Two links make an artificial hand follow the wearer's wrist. One runs on each side, from a bar in the wearer's palm to the back of the artificial palm. That makes 20 a year, and one piece should serve both sides.

With the bar's pivot as datum:

- The second pivot is 64.5 mm away. The two axes are parallel, and both mating faces lie in one plane.
- Both pivots are M3 screws, free to turn in the link, with a nylon washer against each mating face.
- On one side the mating faces look left, on the other right.
- The link may stray up to 8 mm from the straight line between the pivots, within the plane of its swing.
- Worst load: 50 N of pull, when the wearer forces the wrist back.
- Dry use, close to a gloved hand.

50 N of pull is small for metal rod, so 3 mm aluminium will do. It is bent and flattened soft, then solution-treated, quenched and aged to 6061-T6. Ageing alone would leave it soft, with a yield of about 55 MPa.

To fit both sides, the rod is the same from either end: two 30 mm legs with one 22° bend of 30 mm radius between them. Turned end for end, the outer rod becomes the inner one.

The bend takes the rod 5.7 mm off the line between its eyes. Bending stress is 50 × 5.7 / 2.65 = 108 MPa, and the direct pull adds 7 MPa. The alloy yields at about 240 MPa.

Both ends are flattened to 1.2 × 5.9 mm, flush with the same side, which puts the mating faces in one plane. The eyes are 3.2 mm holes, 3 mm from the ends of the rod's centre line. Beside each hole 2 × 1.34 × 1.2 = 3.2 mm² remains, which sees 16 MPa of direct pull.

The part in build123d (millimetres):

```python
"""Palm rod.

The origin is one end of the rod's centre line, with z along the first leg. The first pivot's axis
crosses that leg at z = 3, and both mating faces lie at x = 1.5. The arches and stalks are other rods
of the hand, which share this code.
"""

from collections import namedtuple
from build123d import *

ROD_D, STALK_D = 3, 3.5  # the palm rod is ROD_D thick, the stalks STALK_D
Stock = namedtuple("Stock", "d flat_t flat_w run_out eye_at")  # an end is hammered flat, flush with one side
ROD, STALK = (Stock(d, 0.4 * d, 1.96 * d, 1.2 * d, d) for d in (ROD_D, STALK_D))
Pivot = namedtuple("Pivot", "d length hole head_d nut_af washer_d washer_t")  # a nylon washer lies between a rod's eye and the part it turns on
ARCH_PIVOT, ROD_PIVOT = Pivot(2, 6, 2.2, 4, 4, 5, 0.3), Pivot(3, 8, 3.2, 5.6, 5.5, 7, 0.5)
PALM_ROD_LEG, PALM_ROD_BEND, PALM_ROD_R = 30, 22, 30  # length of each leg; angle and radius of the bend between them
ARCH_LEG = 14
Arch = namedtuple("Arch", "bends eye_turn at_tip at_stalk")
ARCHES = {  # bends: feed, turn, angle, radius; turn of the far eye; angle of each pivot
    "Index": Arch([(ARCH_LEG, 268, 45, 95), (6, 0, 30, 95), (6, 14, 34, 70)], 1, -132, -84),
    "Middle": Arch([(ARCH_LEG, 270, 40, 50), (6, -8, 52, 95), (6, 21, 22, 75)], -1, -35, -25),
    "Ring": Arch([(ARCH_LEG, 267, 37, 80), (6, -3, 39, 75), (6, 11, 43, 65)], 0, -22, -28),
    "Little": Arch([(ARCH_LEG, 252, 29, 115), (6, 5, 41, 105), (6, 47, 20, 55)], -2, -55, -24),
    "Thumb": Arch([(ARCH_LEG, 281, 48, 65), (6, -16, 21, 80)], 10, -24, -93)}
STALK_BEND, STALK_L, STALK_EYE_TURN = (15.5, 0, 114, 2 * STALK_D), 34, 270
THUMB_STALK_L, THUMB_EYE_TURN = 60, 240
STALK_FOOT, RIVET_AT = 11, (3, 9)  # a stalk's flat foot: its length, and its rivet holes from the end
RIVET_HOLE = 1.7


def rod_path(bends, last):
    """The centre line of a rod that starts along +z, and the frame at its end."""
    at, side, edges = Location(), 0, []
    for feed, turn, angle, radius in [*bends, (last, 0, 0, 0)]:
        start, at, side = at.position, at * Pos(0, 0, feed), side + turn
        edges.append(Edge.make_line(start, at.position))
        if angle:
            arc = [at * Rot(0, 0, side) * Pos(radius, 0) * Rot(0, a, 0) * Pos(-radius, 0) * Rot(0, 0, -side) for a in (0, angle / 2, angle)]
            edges.append(Edge.make_three_point_arc(*(p.position for p in arc)))
            at = arc[-1]
    return edges, at


def far_end(bends, last, turn=0):
    """Looks back along the rod from its far end, with x toward the flush side."""
    return rod_path(bends, last)[1] * Rot(0, 0, turn) * Rot(180, 0, 0)


PALM_ROD_BENDS = [(PALM_ROD_LEG, 90, PALM_ROD_BEND, PALM_ROD_R)]
End = namedtuple("End", "flat turn hole")  # a flattened end: its length, its flush side, its eye's hole (0: a riveted foot)
Rod = namedtuple("Rod", "bends last near far stock", defaults=(ROD,))
ARCH_EYE, ROD_EYE = (End(2 * ROD.eye_at, 0, pivot.hole) for pivot in (ARCH_PIVOT, ROD_PIVOT))
FOOT, TAPPED_EYE = End(STALK_FOOT, 180, 0), End(2 * STALK.eye_at, 0, ARCH_PIVOT.d)
RODS = {
    **{name: Rod(a.bends, ARCH_LEG, ARCH_EYE, ARCH_EYE._replace(turn=a.eye_turn)) for name, a in ARCHES.items()},
    "Palm rod": Rod(PALM_ROD_BENDS, PALM_ROD_LEG, ROD_EYE, ROD_EYE),
    "Stalk": Rod([STALK_BEND], STALK_L, FOOT, TAPPED_EYE._replace(turn=STALK_EYE_TURN), STALK),
    "Thumb stalk": Rod([], THUMB_STALK_L, FOOT, TAPPED_EYE._replace(turn=THUMB_EYE_TURN), STALK)}


def rod_ends(spec):
    """Each flattened end, with the frame that looks from it along the rod."""
    return [(spec.near, Rot(0, 0, spec.near.turn)), (spec.far, far_end(spec.bends, spec.last, spec.far.turn))]


def flattened_end(end, stock):
    with BuildPart() as part:
        with BuildSketch(Plane.YZ.offset(stock.d / 2)):
            with Locations((0, stock.eye_at if end.hole else 0)):
                Rectangle(stock.flat_w, end.flat - (stock.eye_at if end.hole else 0), align=(Align.CENTER, Align.MIN))
                if end.hole:
                    Circle(stock.flat_w / 2)
            with Locations(*[(0, at) for at in ([stock.eye_at] if end.hole else RIVET_AT)]):
                Circle((end.hole or RIVET_HOLE) / 2, mode=Mode.SUBTRACT)
        extrude(amount=-stock.flat_t)
        with BuildSketch(Plane.XY.offset(end.flat)):
            with Locations(((stock.d - stock.flat_t) / 2, 0)):
                RectangleRounded(stock.flat_t, stock.flat_w, 0.05)
        with BuildSketch(Plane.XY.offset(end.flat + stock.run_out)):
            RectangleRounded(stock.d - 0.05, stock.d - 0.05, stock.d / 2 - 0.05)
        loft(ruled=True)
    return part.part


name = "Palm rod"

spec = RODS[name]
edges, end = rod_path(spec.bends, spec.last)
first, last = (0, 0, spec.near.flat + spec.stock.run_out), end * Pos(0, 0, -spec.far.flat - spec.stock.run_out)
if spec.bends:
    round_part = [Edge.make_line(first, edges[0] @ 1), *edges[1:-1], Edge.make_line(edges[-1] @ 0, last.position)]
else:
    round_part = [Edge.make_line(first, last.position)]
with BuildPart() as part:
    with BuildSketch(Plane(first)):
        Circle(spec.stock.d / 2)
    sweep(path=Wire(round_part))
    for flat, frame in rod_ends(spec):
        add(frame * flattened_end(flat, spec.stock))

result = part.part
```
